A mechanic empties a truck radiator by turning this part with bare fingers, with the engine cold. Coolant must start to run while the part is still held, so that it does not drop into the chassis. It closes a plastic port which, from its face inward, has a 14 mm bore 7 deep, chamfered over the first 1.4, and then an M12 × 1.5 thread down to 33. The seal is a bought O-ring, 10 × 2.5. In service the port sees half-glycol coolant at 2 bar and 110 °C, and road vibration. Threads have to be cut, as the maker's tools cannot form them. One a radiator makes 20,000 a year.

The part must seal when home and leak on purpose when partly open. I mould it in PA6-GF30 with a hollow shank, then cut thread and groove. The O-ring sits on a diameter of 10 and is squeezed 20% in the 14 bore, so finger torque is enough; a cap of 28 stops on the port's face.

A cross hole of 4 passes through the shank 8.5 under the cap, on the wet side of the O-ring. Three turns draw the plug out by 4.5. The O-ring is then clear of its seat, and the hole opens into the wide part of the bore. Coolant runs up the shank, through the hole and out behind the cap. Of the 24 mm of thread engaged at first, 19.5 still hold.

The wing is 24 wide, 24 high and 3.5 thick, with a cross rib at its foot, where the fingers' twist is greatest.

CAD program (CadQuery, mm):

```python
"""Drain plug."""

import cadquery as cq

THREAD = 12
SHANK_L = 31
SHANK_BORE = 5
SEAL_BORE = 10
GROOVE_W, GROOVE_END, PILOT_D = 3.5, 5, 13.7  # the O-ring's groove and the land above it, under the cap
CAP_T = 3.5
PLUG_CAP = 28
WING_W = 24
WING_T = 3.5
WING_H = 24
WING_R = 3
WING_RIB = 2.4
DRAIN_D, DRAIN_Z = 4, 8.5  # cross hole behind the O-ring: the coolant runs after three turns, with the plug still in


def turned(profile):
    """A solid about z from (radius, z) corners."""
    return cq.Workplane("XZ").polyline(profile).close().revolve(360, (0, 0, 0), (0, 1, 0))


def fitting(cap, stock):
    """Cap and threaded shank, with the O-ring's groove between. With stock: as moulded, before groove and thread are cut"""
    r, step = THREAD / 2, GROOVE_W - GROOVE_END
    groove = [(PILOT_D / 2, step), (SEAL_BORE / 2, step), (SEAL_BORE / 2, -GROOVE_END), (r, -GROOVE_END), (r, 1 - SHANK_L), (r - 1, -SHANK_L)]
    shank = [(PILOT_D / 2, step), (r + stock + 0.5, step), (r + stock, -SHANK_L)] if stock else groove
    bore = [(SHANK_BORE / 2 + 0.45, -SHANK_L), (SHANK_BORE / 2, 0), (0, 0)]
    body = turned([(0, CAP_T), (cap / 2 - 0.1, CAP_T), (cap / 2, 0), (PILOT_D / 2 + 0.05, 0), *shank, *bore])
    return body.faces(">Z").edges().fillet(1)


stock = 0

wing = (
    cq.Workplane("XY", origin=(0, 0, CAP_T))
    .rect(WING_W, WING_T)
    .extrude(WING_H, taper=1)
    .faces(">Z")
    .edges("|Y")
    .fillet(WING_R)
)
rib = (
    cq.Workplane("XY", origin=(0, 0, CAP_T))
    .rect(WING_RIB, WING_W)
    .workplane(offset=WING_H / 2)
    .rect(WING_RIB - 0.5, WING_T / 2)
    .loft(ruled=True)
)
drain = cq.Workplane("XZ").center(0, -DRAIN_Z).circle(DRAIN_D / 2).extrude(THREAD, both=True)
plug = fitting(PLUG_CAP, stock).union(wing).union(rib).cut(drain)

result = plug
```
